We need the plate that carries heat from a power module's six ceramic substrates into a heat sink. Datum: centre of the sink face, x across, y along.

- Heat sink: M5 screws at x ±36.5, y 0, ±39, ±78 and ±117.
- Substrates: soldered to the top on the centreline, at y ±19.5, ±58.5 and ±97.5. Each has a 45 x 34 mm copper back.
- Case: stands on the plate, with a skirt round it that is 86.6 x 247.6 mm inside. Eight 3 mm countersunk screws hold it from below at x ±36.5, y ±19.5 and ±97.5. Their 90° heads are 5.6 mm across and must stay clear of the sink.

The hottest chip on each substrate is 12 x 12 mm and gives off 330 W. Allow 20 K through the plate below it, counted without spreading. Mass at most 650 g. Range -40 to 125 °C; 20,000 a year.

The 20 K limit picks the material. Through 3 mm of copper the drop is 330 × 0.003 / (390 × 144e-6) = 18 K; aluminium at 200 W/mK would take 34 K. Mass sets the thickness: 3 mm weighs about 560 g, and 4 mm would weigh about 740 g.

The outline is 86 x 247 mm, which leaves 0.3 mm to the skirt all round. Corners have a 4 mm radius. The fourteen M5 holes are 5.5 mm, with 3.75 mm of copper to the nearest edge.

The eight case screws pass 3.6 mm holes. Their countersinks open to 6.8 mm at the sink face, so a 5.6 mm head sits 0.6 mm below it and cannot hold the plate off the sink.

At this volume the plate is pierced and blanked, then drilled and countersunk for the case screws. Deburring keeps the sink face smooth, and a last press stroke bows it slightly toward the sink, because soldering the substrates on top pulls it hollow. Nickel plating protects the copper and takes solder.

The model, in FreeCAD:

```python
"""Baseplate."""

import FreeCAD as App
import Part
from FreeCAD import Vector

BASE_W, BASE_L, BASE_T, BASE_R = 86, 247, 3, 4
TILES, PITCH, ROW_X, MOUNT_D = 6, 39, 36.5, 5.5
MOUNTS = [(k - TILES / 2) * PITCH for k in range(TILES + 1)]
CELLS = [y + PITCH / 2 for y in MOUNTS[:-1]]  # a substrate at each
SCREWS = [(side, CELLS[k]) for side in (-1, 1) for k in (0, 2, 3, 5)]  # from below
SCREW_HEAD = 5.6
SCREW_HOLE = 3.6
SCREW_SUNK = 0.6

# flat, without its bow of some hundredths
plate = Part.makeBox(BASE_W, BASE_L, BASE_T, Vector(-BASE_W / 2, -BASE_L / 2, 0))
corners = [
    e for e in plate.Edges
    if abs(e.Vertexes[0].Z - e.Vertexes[1].Z) > BASE_T / 2
]
plate = plate.makeFillet(BASE_R, corners)

holes = [
    Part.makeCylinder(MOUNT_D / 2, BASE_T + 2, Vector(side * ROW_X, y, -1))
    for side in (-1, 1)
    for y in MOUNTS
]

sink_r = SCREW_HEAD / 2 + SCREW_SUNK
hole_r = SCREW_HOLE / 2
for side, y in SCREWS:
    x = side * ROW_X
    holes.append(Part.makeCylinder(hole_r, BASE_T + 2, Vector(x, y, -1)))
    # 90 degree countersink
    holes.append(Part.makeCone(sink_r, hole_r, sink_r - hole_r, Vector(x, y, 0)))

result = plate
for hole in holes:
    result = result.cut(hole)
result = result.removeSplitter()

Part.show(result)
```
